- Holds two inductive switches that tell a robot's lift when it is down and when it is up.
- Switches: M12 x 1, 45 mm long, each with two nuts, 18 across flats and 6 thick. They lie level, one above the other.
- Datum: the top of the aluminium base plate for height, the switches' sensing faces for depth. Axes at 26 and 79 mm height.
- A steel flag passes 2 mm in front of the sensing faces, so nothing else may stand there.
- Behind the faces the base plate is free for 66 mm. Sideways it is free for 24 mm each way from the switches' axes.
- The gap to the flag must be adjustable at assembly. The joint to the base plate is reached with a key from above.
- Light vibration from driving; 200 pieces a year.

An angle does this job: a foot on the base plate and an upright that the switches pass through. It is laser-cut from 3 mm DC01, bent once and zinc-plated, with no tool to pay for.

The upright's front stands 12 mm behind the sensing faces. That leaves room for a 6 mm nut in front, and the threaded barrel can be shifted to set the 2 mm gap. It is 92 mm high, with 12.5 mm holes at 26 and 79. At 26 mm the lower nut stays well clear of the bend.

The foot points away from the flag and is 32 mm long. Its two M5 screws sit 26 mm apart, so their heads lie beside the switch barrels and a key reaches them straight from above. The width of 42 mm leaves metal round those holes and stays inside the 48 mm free.

CAD program (CadQuery, mm):

```python
"""Switch bracket. Drawn from the top of the base plate and the upright's front, 12 behind the sensing faces; +x points away from the flag. SWITCH_Z and the heights that end in _Z count from the floor."""

import cadquery as cq

CLEARANCE = {3: 3.4, 4: 4.5, 5: 5.5, 6: 6.6, 8: 9, 10: 11}
THICK_SHEET, THICK_BEND_R = 3, 3
GROUND_CLEARANCE = 25
BASE_T = 8
FLOOR_Z = GROUND_CLEARANCE + BASE_T
POST_H = 25
SLAB_T = 20
LIFT_BASE_Z = FLOOR_Z + POST_H
LIFT_TOP_Z = LIFT_BASE_Z + SLAB_T
SWITCH_D = 12
SWITCH_Z = (104, 157)
BRACKET_W = 42
BRACKET_H = 92
BRACKET_FOOT = 32
BRACKET_SCREWS = [(22, -13), (22, 13)]

t = THICK_SHEET
bracket = (
    cq.Workplane("XZ")
    .polyline([(0, 0), (BRACKET_FOOT, 0), (BRACKET_FOOT, t), (t, t), (t, BRACKET_H), (0, BRACKET_H)])
    .close()
    .extrude(BRACKET_W / 2, both=True)
    .edges(cq.selectors.NearestToPointSelector((0, 0, 0)))
    .fillet(THICK_BEND_R + t)
    .edges(cq.selectors.NearestToPointSelector((t, 0, t)))
    .fillet(THICK_BEND_R)
    .copyWorkplane(cq.Workplane("XY", origin=(0, 0, t)))
    .pushPoints(BRACKET_SCREWS)
    .hole(CLEARANCE[5])
    .copyWorkplane(cq.Workplane("YZ", origin=(t, 0, 0)))
    .pushPoints([(0, z - LIFT_TOP_Z) for z in SWITCH_Z])
    .hole(SWITCH_D + 0.5)
)

result = bracket
```
